We need the body of a vacuum reservoir for one circuit of a glass lifter. It keeps the pads gripping if the pump stops, so it must hold at least 0.65 litre at up to 85 kPa below atmosphere.

Datum: the rear face of an upright mounting wall, the cabinet's centreline (y = 0) and the shelf's underside (z = 0). Behind the wall there are 58 mm to the cabinet's back, from y = 0 to y = 112. Ends included, it may stand between z = 5 and z = 213. A lead crosses above it, and the lead's fittings reach down to z = 214.

Flat end plates, 12 mm thick, are welded on and carry the body 3 mm clear of the wall. Two 22 mm bosses with G1/4 threads (13.2 mm major diameter) are welded to the face toward the wall, at y = 30, z = 111 (pump) and y = 84, z = 72 (pads). No swarf may stay inside. 200 a year.

The room is flat and wide, so a rectangular section fills it better than a round one. Standard 100 by 50 mm tube with a 3 mm wall, sawn to 182 mm, holds 94 × 44 × 182 mm = 0.75 litre.

The broad side carries the vacuum as a plate fixed along both edges. At 0.085 MPa the stress is 0.085 × 94² / (2 × 3²) = 42 MPa. A 2 mm wall would see about 98, which leaves almost no margin in 6061 softened by welding.

Two 14 mm holes go through the wall side only, behind the bosses. They are a little wider than the threads' bore, so they do not choke it, and leave 4 mm of wall under each boss's rim. Both ends stay open until the tube has been drilled and washed out. Sawing and drilling need no tooling beyond a jig.

CAD program (OpenSCAD, mm):

```openscad
/*
Tank, of 0.75 litre.

Origin in the middle of the lower sawn end: 28 mm behind the wall, at y = 54 and z = 18 of the brief. The wall lies toward -x.
The heights among the constants are 474 mm more than the brief's.
*/

$fn = 96;
eps = 0.01;

TANK_W = 100;
TANK_D = 50;
TANK_WALL = 3;
TANK_R = 4;
TANK_Y = 54;
TANK_Z = 480;
TANK_TOP = 686;
TANK_END_T = 12;
TANK_LENGTH = TANK_TOP - TANK_Z - 2 * TANK_END_T;
TANK_HOLE = 14;
PUMP_Y = 30;
CHECK_Z = 585;
LANE_Y = 84;
LANE_Z = 546;
TANK_PORTS = [[PUMP_Y, CHECK_Z], [LANE_Y, LANE_Z]];

module rounded_rectangle(w, h, r) {
    offset(r = r)
        square([w - 2 * r, h - 2 * r], center = true);
}

module tube_section(w, h, wall, r) {
    difference() {
        rounded_rectangle(w, h, r);
        rounded_rectangle(w - 2 * wall, h - 2 * wall, r - wall);
    }
}

TANK_HOLES = [for (p = TANK_PORTS) [p[0] - TANK_Y, p[1] - TANK_Z - TANK_END_T]];

difference() {
    linear_extrude(height = TANK_LENGTH)
        tube_section(TANK_D, TANK_W, TANK_WALL, TANK_R);
    for (p = TANK_HOLES)
        translate([0, p[0], p[1]])
            rotate([0, -90, 0])
                cylinder(d = TANK_HOLE, h = TANK_D / 2 + eps);
}
```
